The base of a hanging robot holds drives and mains electronics, and its cover must keep hose water out. This part seals the joint between them.

Seen from above, with x and y in mm from the base's centre, one lobe reads as follows; the other two are turned by 120 and 240 degrees.
- Rebate in the cover, outer wall: corners (189, 55), (290.5, 55), (290.5, 311), (160.7, 311). Radius 6 at the first corner and 10 at the others. It passes a ceiling mount at (316, 208) at a radius of 35.
- Opening in the base: corners (182, 62), (283.5, 62), (283.5, 304), (162.5, 304), radius 6. It passes the mount at a radius of 42.
- Gap between the faces: 2.7. The cover seats metal to metal outside the rebate, where all its screws are.
- IP65, 40 °C halls, hotter inside.
- 300 a year.

The cover's metal seat fixes the gap, so the gasket only has to fill it and push back. I use soft closed-cell silicone foam, 4 mm thick. In the 2.7 mm gap it is squeezed by (4 − 2.7) / 4 = 32%, which leaves room for casting and foam tolerances on both sides. A solid rubber sheet would press far harder on a cover this wide.

The ring is die cut in one piece, so there is no joint to leak. Its inner edge follows the opening. Its outer edge stays 0.5 mm inside the rebate's wall, so it can be laid in without buckling. That leaves a band 6.5 mm wide along the straights and round the mounts. All screws are outside it, so it needs no holes.

CAD program (CadQuery, mm):

```python
"""Cover gasket."""

import math
import cadquery as cq

SECTORS = (0, 120, 240)
SHOULDER_R = 225
EDGE_R = 6
RIM_Z = 83
SIDE_X, FRONT_Y, END_Y = 200, 44, 322  # long wall, and the two faces of a lobe, at the rim
BARREL_R = 72
BARREL_DRAFT = 3
OUTER_X = SHOULDER_R + BARREL_R / math.cos(math.radians(BARREL_DRAFT)) + RIM_Z * math.tan(math.radians(BARREL_DRAFT))
RIM_W = 18
MOUNT_AT = (316, 208)
MOUNT_PAD_R = 42
GASKET_T = 4
LAND_W = 11
REBATE_R = 10
MOUNT_GAP_R = 24


def sin(degrees):
    return math.sin(math.radians(degrees))


def cos(degrees):
    return math.cos(math.radians(degrees))


def turned_by(point, angle):
    x, y = point
    return (x * cos(angle) - y * sin(angle), x * sin(angle) + y * cos(angle))


def thrice(points):
    """The points of one sector, in all three."""
    return [turned_by(p, a) for a in SECTORS for p in points]


def pinwheel(inset=0, outer_x=OUTER_X):
    """The corners of the base's rim."""
    side, front, outer, end = SIDE_X - inset, FRONT_Y + inset, outer_x - inset, END_Y - inset
    return thrice([(side, front), (outer, front), (outer, end), ((side - end * sin(120)) / cos(120), end)])


def rim_outline(inset=0, r=EDGE_R):
    return cq.Workplane("XY").polyline(pinwheel(inset)).close().extrude(GASKET_T).edges("|Z").fillet(r)


def mounts(r):
    return cq.Workplane("XY").pushPoints(thrice([MOUNT_AT])).circle(r).extrude(GASKET_T)


def rim_opening():
    """What lies inside the sealing face of base, gasket and cover."""
    return rim_outline(RIM_W).cut(mounts(MOUNT_PAD_R))


def cover_rebate(inset=0):
    """What lies inside the land that the cover's screws pass through."""
    corners, width = pinwheel(LAND_W + inset), LAND_W + inset
    return (
        cq.Workplane("XY")
        .polyline(corners)
        .close()
        .extrude(GASKET_T)
        .cut(mounts(MOUNT_GAP_R + width))
        .edges("|Z")
        .filter(lambda e: math.hypot(e.Center().x, e.Center().y) > SHOULDER_R)
        .fillet(REBATE_R - inset)
        .edges("|Z")
        .filter(lambda e: math.hypot(e.Center().x, e.Center().y) < SHOULDER_R)
        .fillet(EDGE_R + inset)
    )


result = cover_rebate(0.5).cut(rim_opening())
```
